- Stops a hinge pin from working out of its fork in a floor grinder's lifting gear.
- The pin is 20 mm in diameter and has a plain round head at its other end. Its plain end stands 0.3 mm proud of the fork's outer face and has an M8 thread in its centre.
- The fork's hole is 20 mm.
- The pin must stay free to turn.
- Side thrust from the linkage goes into the fork, so only vibration and drift act here.
- Mechanics take the pins out to free the grinding head, so it must come off with one tool.
- Wet or dry concrete dust. 1,200 a year.

A circlip DIN 471, 20 x 1.2, in a groove near the pin's plain end, keeps the pin in. Its free bore of 18.5 mm grips the groove's 19 mm against the vibration. Where it is narrowest it still laps the 20 mm hole by about 1 mm, so the pin cannot pull through.

One pair of circlip pliers takes it off. A plain disc under one M8 screw would not come off with one tool. Once the load is off the pin, it turns with the screw, and its round head gives a spanner no hold.

The groove is asked of the pin's designer: 1.3 mm wide and 19 mm in diameter, starting 1 mm outside the fork's face. For that the pin must stand 4.2 mm proud, not 0.3 mm. This leaves 1.9 mm of pin beyond the groove, where the circlip needs 1.5 mm. The pin no longer needs its M8 thread.

The 1 mm allows for paint and for a fork welded a little wide. The circlip therefore never grips the fork, and the pin still turns.

With no thrust to carry, the standard circlip is strong enough. It is bought in stainless spring steel 1.4122, as the usual phosphated one would rust in wet dust.

The model, in OpenSCAD, is the circlip as it sits in its groove:

```openscad
// Pin keeper: a circlip DIN 471, 20 x 1.2, as it sits in its groove.

$fn = 96;

KEEPER = 1.2;
GROOVE = 19;  // the pin's diameter in its groove
LUGS = [[10.6, -3.9], [10.6, 3.9]];

module rounds(places, d) {
    for (p = places)
        translate(p) circle(d = d);
}

ORIGIN = [[0, 0]];

linear_extrude(KEEPER)
    difference() {
        union() {
            rounds([[-0.6, 0]], 23);  // off centre: 2.6 wide at the back, narrower toward the lugs
            rounds(LUGS, 4.4);
        }
        rounds(ORIGIN, GROOVE);
        translate([10, 0]) square([20, 4], center = true);  // the gap between the lugs
        rounds(LUGS, 2);  // for the pliers
    }
```
